A folding propeller's plastic blade is moulded round an insert, which hangs it on the hub. The insert is the part wanted.

Sizes in mm from the pivot, outwards along the blade:
- The pivot pin is 5.96 across.
- The hub's two bars leave 4.7 between them. Two washers of 0.5 and a spring washer, squeezed to 0.7, share that gap with the insert.
- The hub's own eyes have a radius of 6.25.
- The moulded blade starts at 6.6. Its thick root is 13.5 wide and 6 thick, and ends at 22.5. Plastic must cover the insert on all sides there.
- At full speed the blade pulls outwards with 1,600 N, on and off with every burst of throttle.
- The blade swings 105 degrees each way, seldom and by hand.
- Eight go on each craft, which makes 2,000 a year.

The gap settles the thickness: 4.7 − 2 × 0.5 − 0.7 leaves 3 mm. In that thickness the eye must carry 1,600 N again and again, so the part is milled from 7075-T6 sheet with the grain along the blade.

The eye is 12.5 mm across with a reamed 6 mm hole. The metal beside the hole is the weakest section: 1,600/((12.5 − 6) × 3) = 82 MPa on average. At the hole's edge it is about three times that, 246 MPa, and it comes and goes with the throttle, so fatigue decides, not the alloy's yield of about 500 MPa. That is 123 MPa either way about a mean of 123, and bare 7075-T6 bears about 160 × (1 − 123/570) = 125 MPa over 5 × 10⁸ pulls. Nothing is left for the anodising and the rubbing of the pin, which both lower it, so the eye has a limited life. Before blades are sold, finished inserts with the blade moulded on must be pulled to 1,600 N between pin and blade, on and off, until the metal or the plastic breaks, and blades must be replaced well before that number of bursts.

Glue alone shouldn't hold a blade, so the shank has two pairs of teeth that the plastic closes round. Their inward faces add up to 27.6 mm², which puts about 54 MPa on the plastic at the 1,500 N that the plastic itself pulls. The teeth are at most 11.2 mm wide, which leaves over 1 mm of plastic at each side and 1.5 mm above and below. Their corners have radii of 0.8 mm or more, and the edges are tumbled round so that they don't notch the plastic. Anodising follows.

CAD program (CadQuery, mm):

```python
"""Blade root. The metal eye that takes the blade's pull, 1,600 N at full speed; the blade is moulded over its shank."""

import cadquery as cq

CORNER_R = 1.6  # corners without a radius of their own; here there are two, and the eye covers both
EYE_D = 12.5
ROOT_T = 3
PIVOT_HOLE = 6
ROOT_SIDE = [(0, 6), (5.5, 5.2, 4), (7.2, 3.6, 2), (11.5, 3.6, 1.05), (11.5, 5.6, 0.8), (13.2, 5.6, 0.8), (14.4, 2.8, 1.05), (17, 2.8, 1.05), (17, 5.4, 0.9),
             (19, 5.4, 0.9), (20.5, 2, 2)]  # neck and two pairs of teeth that the nylon closes round: along, half width, corner radius


def rounded(points):
    """A polygon with round corners; a third number is that corner's own radius."""
    outline = cq.Sketch().polygon([point[:2] for point in points + points[:1]])
    for x, y, *radius in points:
        corner = cq.selectors.NearestToPointSelector((x, y, 0))
        outline.reset().vertices(corner).fillet(*radius or [CORNER_R])
    return outline.reset()


shank = rounded(ROOT_SIDE + [(x, -y, *radius) for x, y, *radius in reversed(ROOT_SIDE)])
eye = cq.Workplane("XY").circle(EYE_D / 2).extrude(ROOT_T / 2, both=True)

root = (
    cq.Workplane("XY")
    .placeSketch(shank)
    .extrude(ROOT_T / 2, both=True)
    .union(eye)
    .faces(">Z")
    .workplane(origin=(0, 0, 0))
    .hole(PIVOT_HOLE)
)

result = root
```
